In each finger chain of a hand exoskeleton, this part turns on a hinge at one end and carries a roll joint with its angle sensor at the other. Origin on the hinge's axis (y); the roll axis is x; mm.

- Hinge: a gap of 6 between two cheeks, and a steel bush of 4.5 pressed in on the axis. The fork stops flexion with a flat face 5 from the axis, turned 105° toward −z. It stops extension with a radial face at 100° from straight ahead, on the +z side. Travel back is 25°.
- Roll joint's cap: 15 square, against an end face at x = 40. Spigot 9.5 × 4; 1.6 screws at y = ±4.9, z = 4.9.
- A 5 mm hexagon with a magnet turns inside, to x = 31.
- Sensor board 11 × 10 × 1 across the axis, chip face at x = 29.5. One lead leaves toward +z and one toward −z.
- A ribbon 3.8 wide arrives along the +z side.
- A lid 14 wide and 3 thick lies against the −z side at z = −7, from x = 11 to x = 39, and holds the board in. Its two 1.6 screws are at x = 14.5 and x = 33.5, y = −4.4.
- 5.6 N at the hinge; twenty a year.

The sensor board has to go in after the roll joint is fitted, so the housing is a 14 mm square box that is open toward −z. It prints in ABS on that open side, with supports under the tongue. The cap's seat is then bored to 9.6 mm, and the bush's hole reamed in a jig, because those two set the joint axes.

The board slides into slots 1.3 mm wide, which leave side walls of 1.35 mm. A 6.6 mm bore gives the turning magnet head its room. The upper lead leaves through a 7 × 2.2 mm window in the roof, and two open clips beside it hold the ribbon.

The tongue is 5 mm thick, so it has 0.5 mm to each cheek, and 10 mm high, so its flat side meets the flexion stop. For extension it needs a face that arrives after 25 degrees. The fork's face lies at 100 degrees, so I add a heel with a radial face at 75 degrees, 7 mm high.

CAD program (FreeCAD, mm):

```python
"""Roll housing."""

import FreeCAD as App
import Part
from FreeCAD import Vector
from math import radians, tan

X, Y, Z = Vector(1, 0, 0), Vector(0, 1, 0), Vector(0, 0, 1)
SLIP = 0.15  # a side, in printed sockets
LEAD = 0.3  # lead-in chamfers
MAGNET_H = 1.5
MAGNET_SEAT = 1
PIN_PRESS = 0.03  # interference of a pressed pin
SMALL_PILOT = 1.25
FORMING_L = 6.5
CAP_SCREW_L = 8
HINGE_H = 14
TONGUE_T = 5
TONGUE_H = 10
HEEL_ANGLE = 75  # the radial face on the tongue that stops extension
CLIP_L, CLIP_W, CLIP_H = 4, 11, 2.4
CLIP_SLOT_W = 5.4
CLIP_SLIT = 1.6
HOUSING_CLIPS = (18, 24)
ENCODER_W, ENCODER_L, ENCODER_T, ENCODER_EDGE = 11, 10, 1, 0.7
CHIP_ROOM = 1.5  # magnet to board: the chip and its air gap
SOCKET_H = 1.75
PLUG_WINDOW_W, PLUG_WINDOW_H = 7, 2.2  # lets a plug through a wall
LEAD_LEVEL = ENCODER_T + SOCKET_H / 2  # a lead's middle over the chip's side of its board
WINDOW_SILL, WINDOW_HEAD = LEAD_LEVEL - PLUG_WINDOW_H / 2, LEAD_LEVEL + PLUG_WINDOW_H / 2
MAGNET_ROOM_D = 6.6
MAGNET_PROUD = MAGNET_H - MAGNET_SEAT
HINGE_BUSH_D = 4.5
HOUSING_W, HOUSING_START, HOUSING_END, HOUSING_R = 14, 10, 40, 1.5
CAP_T = 4
CAP_SPIGOT_D = 9.5
CAP_SPIGOT_L = 4
CAP_SEAT_D, CAP_SEAT_L = CAP_SPIGOT_D + 0.1, CAP_SPIGOT_L + 0.2
CAP_SCREW = 4.9
CAP_SINK = 0.7
SHAFT_HEAD_L = 4.5
ROLL_BOARD = CAP_SPIGOT_L + SHAFT_HEAD_L + MAGNET_PROUD + CHIP_ROOM
HOUSING_ROOM = 23
LID_SCREW_Y = 4.4
LID_FRONT_SCREW = 6.5
LID_BACK_SCREW = 3.5
HOUSING_LID = (1, 29)


def both(size):
    return (-size / 2, size / 2)


def block(xs, ys, zs):
    """A box between two values of each coordinate."""
    return Part.makeBox(xs[1] - xs[0], ys[1] - ys[0], zs[1] - zs[0], Vector(xs[0], ys[0], zs[0]))


def bore(shape, at, way, d, depth, lead=0):
    """A hole from a face along way, with a lead-in at its mouth."""
    shape = shape.cut(Part.makeCylinder(d / 2, depth, at, way))
    if lead:
        shape = shape.cut(Part.makeCone(d / 2 + lead, d / 2, lead, at, way))
    return shape


def ribbon_clip(x, z):
    """Two fingers on the face at z: a ribbon goes edgewise through their slit. They slope, so that they print upright without support."""
    profile = [
        (CLIP_SLOT_W / 2, 0),
        (CLIP_W / 2, 0),
        (CLIP_W / 2 - CLIP_H, CLIP_H),
        (CLIP_SLIT / 2, CLIP_H),
        (CLIP_SLIT / 2, (CLIP_SLOT_W - CLIP_SLIT) / 2),
    ]
    fingers = []
    for side in (-1, 1):
        points = [Vector(x - CLIP_L / 2, side * y, z + h) for y, h in profile]
        face = Part.Face(Part.makePolygon(points + points[:1]))
        fingers.append(face.extrude(X * CLIP_L))
    return fingers


def lid_screws(span):
    return [-LID_FRONT_SCREW, LID_BACK_SCREW - span[1]]


def plug_window(zs):
    """The way for one of a roll encoder's two leads."""
    return block((-ROLL_BOARD - WINDOW_HEAD, -ROLL_BOARD - WINDOW_SILL), both(PLUG_WINDOW_W), zs)


def roll_body(width, length, room, lid, side):
    """A roll joint's housing, from its end face toward -x: cap seat, board slots, a window in the roof, and an opening toward -z."""
    top = ENCODER_L / 2
    body = block((-length, 0), both(width), both(width))
    top_edges = [e for e in body.Edges if e.BoundBox.XLength > length / 2 and e.CenterOfMass.z > 0]
    body = body.makeFillet(HOUSING_R, top_edges)
    body = bore(body, Vector(0, 0, 0), -X, CAP_SEAT_D, CAP_SEAT_L, LEAD)
    body = bore(body, Vector(0, 0, 0), -X, MAGNET_ROOM_D, ROLL_BOARD)
    body = body.cut(block((-room, CHIP_ROOM - ROLL_BOARD), both(ENCODER_W - 2 * ENCODER_EDGE), (-width / 2, top)))
    body = body.cut(block((-ROLL_BOARD - ENCODER_T - 2 * SLIP, -ROLL_BOARD), both(ENCODER_W + 2 * SLIP), (-width / 2, top)))
    body = body.cut(plug_window((top, width / 2)))
    for y in (-CAP_SCREW, CAP_SCREW):
        body = bore(body, Vector(0, y, CAP_SCREW), -X, SMALL_PILOT, CAP_SCREW_L - CAP_T + CAP_SINK + 0.8)
    for x in lid_screws(lid):
        body = bore(body, Vector(x, side * LID_SCREW_Y, -width / 2), Z, SMALL_PILOT, FORMING_L - 0.9)
    return body.removeSplitter()


# Tongue, with its heel
y, r = -TONGUE_T / 2, TONGUE_H / 2
slope = tan(radians(HEEL_ANGLE))
nose = Part.Arc(Vector(0, y, r), Vector(-r, y, 0), Vector(0, y, -r)).toShape()
outline = Part.makePolygon([
    Vector(0, y, -r),
    Vector(HOUSING_START, y, -r),
    Vector(HOUSING_START, y, HINGE_H / 2),
    Vector(HINGE_H / 2 / slope, y, HINGE_H / 2),
    Vector(r / slope, y, r),
    Vector(0, y, r),
])
tongue = Part.Face(Part.Wire([nose] + outline.Edges)).extrude(Y * TONGUE_T)

body = roll_body(HOUSING_W, HOUSING_END - HOUSING_START, HOUSING_ROOM, HOUSING_LID, -1)
parts = [body.translated(Vector(HOUSING_END, 0, 0))]
for x in HOUSING_CLIPS:
    parts += ribbon_clip(x, HOUSING_W / 2)
housing = tongue.multiFuse(parts).removeSplitter()
for way in (-1, 1):
    housing = bore(housing, Vector(0, way * TONGUE_T / 2, 0), Y * -way, HINGE_BUSH_D - PIN_PRESS, TONGUE_T / 2, 0.2)

result = housing
Part.show(result)
```
